- Role: close and trim the space between the rear of a surveying telescope and its eyepiece collar, where the observer's face comes near.
- Datum: the tilt axis; distances to the rear, widths from the telescope's middle.
- Telescope's rear: painted casting, 68 mm wide, gently crowned. It is 75.2 mm back at the middle, 1.2 mm less at its sides, and falls away by about 1 mm at 23 mm above and below.
- Eyepiece barrel: 26 mm across, 10 mm left of the middle. Its 33 mm collar begins 79.6 mm back and is fitted after this part.
- The joints of the telescope's covers, 42 mm or more above and below the middle, must stay free.
- No load but a knock or a thumb. Rain, -20 to +50 C.
- 2,000 pieces a year.

The gap to fill is only 4 mm deep but has a curved floor, which makes it a moulding: the core takes the shape of the telescope's rear, and the plate's edge then sits on the casting all round.

I make it a shallow PC-ABS shell, 57 x 47 mm with sloping corners, well inside the telescope's width and its cover joints. The face stands 79 mm from the axis, 0.6 mm short of the collar, so that the barrel tightens on metal and not on plastic. The casting's rear is not machined under the plate and may stand 0.3 mm proud; paint adds 0.05 mm, the bond 0.1 mm and the moulding's own tolerance 0.1 mm, 0.55 mm in all. That leaves 0.05 mm at worst; a gap of 0.1 mm would be 0.45 mm too small.

The hole is 26.5 mm, 0.25 mm clear of the barrel all round, and the 33 mm collar hides it. Round it stands a rim with a 2 mm wall that reaches down to the casting and backs the face where a thumb may press. The outer walls are 2 mm too. The plate is bonded on, and the collar then keeps it from coming off.

CAD program (CadQuery, mm):

```python
"""Eyepiece plate."""

import math
import cadquery as cq

DRAFT = 1
WALL = 2
SCOPE_X, SCOPE_Y, SCOPE_HEIGHT = 34, 75.5, 88
SCOPE_PLAN = [(-SCOPE_X, 1.5 - SCOPE_Y, 4.5), (0, -SCOPE_Y, 300), (SCOPE_X, 1.5 - SCOPE_Y, 4.5), (SCOPE_X, SCOPE_Y - 1.5, 4.5), (0, SCOPE_Y, 300), (-SCOPE_X, SCOPE_Y - 1.5, 4.5)]
SCOPE_FLANKS = [11, 11, 5.4, 11, 11, 5.4]
EYE_X = -10
EYE_PLATE = (57, 47)
EYE_PLATE_Y = -79  # 0.6 short of the eyepiece's collar, which must not bear on the plate


def fillets(corners):
    """For each corner (u, v, radius): where its arc starts, its middle and its end."""
    arcs = []
    for before, corner, after in zip(corners[-1:] + corners[:-1], corners, corners[1:] + corners[:1]):
        at, radius = cq.Vector(*corner[:2]), corner[2]
        back, on = (cq.Vector(*before[:2]) - at).normalized(), (cq.Vector(*after[:2]) - at).normalized()
        half, inward = back.getAngle(on) / 2, (back + on).normalized()
        centre, reach = at + inward * (radius / math.sin(half)), radius / math.tan(half)
        points = (at + back * reach, centre - inward * radius, at + on * reach)
        arcs.append([(p.x, p.y) for p in points])
    return arcs


def outline(plane, corners):
    """The wire around a polygon whose corners are rounded."""
    arcs = fillets(corners)
    start, middle, end = arcs[0]
    path = plane.moveTo(*start).threePointArc(middle, end)
    for start, middle, end in arcs[1:]:
        path = path.lineTo(*start).threePointArc(middle, end)
    return path.close().val()


def inset(corners, by, concentric=True):
    """An anticlockwise polygon with its sides moved inward; by is one distance, or one for the side after each corner."""
    by = by if isinstance(by, list) else [by] * len(corners)
    moved = []
    for k, (u, v, radius) in enumerate(corners):
        at = cq.Vector(u, v)
        come = (at - cq.Vector(*corners[k - 1][:2])).normalized()
        go = (cq.Vector(*corners[(k + 1) % len(corners)][:2]) - at).normalized()
        at = at + (go * by[k - 1] - come * by[k]) * (1 / come.cross(go).z)
        if concentric:
            radius -= min(by[k - 1], by[k])
        moved.append((at.x, at.y, radius))
    return moved


def symmetric(half):
    """The whole polygon from its right half, which runs upward."""
    return half + [(-c[0], *c[1:]) for c in reversed(half) if c[0]]


def lean(depth, draft=DRAFT):
    return abs(depth) * math.tan(math.radians(draft))


def across(y):
    """Workplane across y, facing the eyepiece: u is x, v is z."""
    return cq.Workplane("XZ", origin=(0, y, 0))


def dome(plane, corners, height, flanks, wall=0, bulge=0.29, past=0):
    """A crowned body over an outline: its sides curve in by the flanks. With a wall, the room inside it."""
    flanks = flanks if isinstance(flanks, list) else [flanks] * len(corners)
    sections = []
    for share, spread in ((0, 0), (0.5, bulge), (1, 1)):
        rim = inset(inset(corners, wall), [f * spread for f in flanks], concentric=False)
        rise = (height - wall) * share - past * (1 - share)
        sections.append(outline(plane.workplane(offset=rise), rim))
    return cq.Workplane(obj=cq.Solid.makeLoft(sections))


EYE_SHOULDER = 26


def eye_plate_form(wall=0):
    width, height = EYE_PLATE
    corners = symmetric([(width / 2 - 6, -height / 2, 4), (width / 2, 9 - height / 2, 8), (width / 2, height / 2 - 9, 8), (width / 2 - 6, height / 2, 4)])
    body = dome(across(-71), corners, -71 - EYE_PLATE_Y, 0.45, wall, bulge=0.5, past=1 if wall else 0)
    return body.faces("<Y").edges().fillet(max(1 - wall, 0.5))


def scope_whole():
    half = dome(cq.Workplane("XY"), SCOPE_PLAN, SCOPE_HEIGHT, SCOPE_FLANKS)
    return half.mirror("XY", union=True)


post_d, hole_d = EYE_SHOULDER + 4.5, EYE_SHOULDER + 0.5
post = cq.Solid.makeCone(post_d / 2, post_d / 2 + lean(6), 6, cq.Vector(EYE_X, -72, 0), cq.Vector(0, -1, 0))
hole = cq.Solid.makeCone(hole_d / 2, hole_d / 2 - lean(8, 0.6), 8, cq.Vector(EYE_X, EYE_PLATE_Y, 0), cq.Vector(0, 1, 0))

result = (
    eye_plate_form()
    .cut(eye_plate_form(WALL))
    .union(cq.Workplane(obj=post))
    .cut(scope_whole())
    .cut(cq.Workplane(obj=hole))
)
```
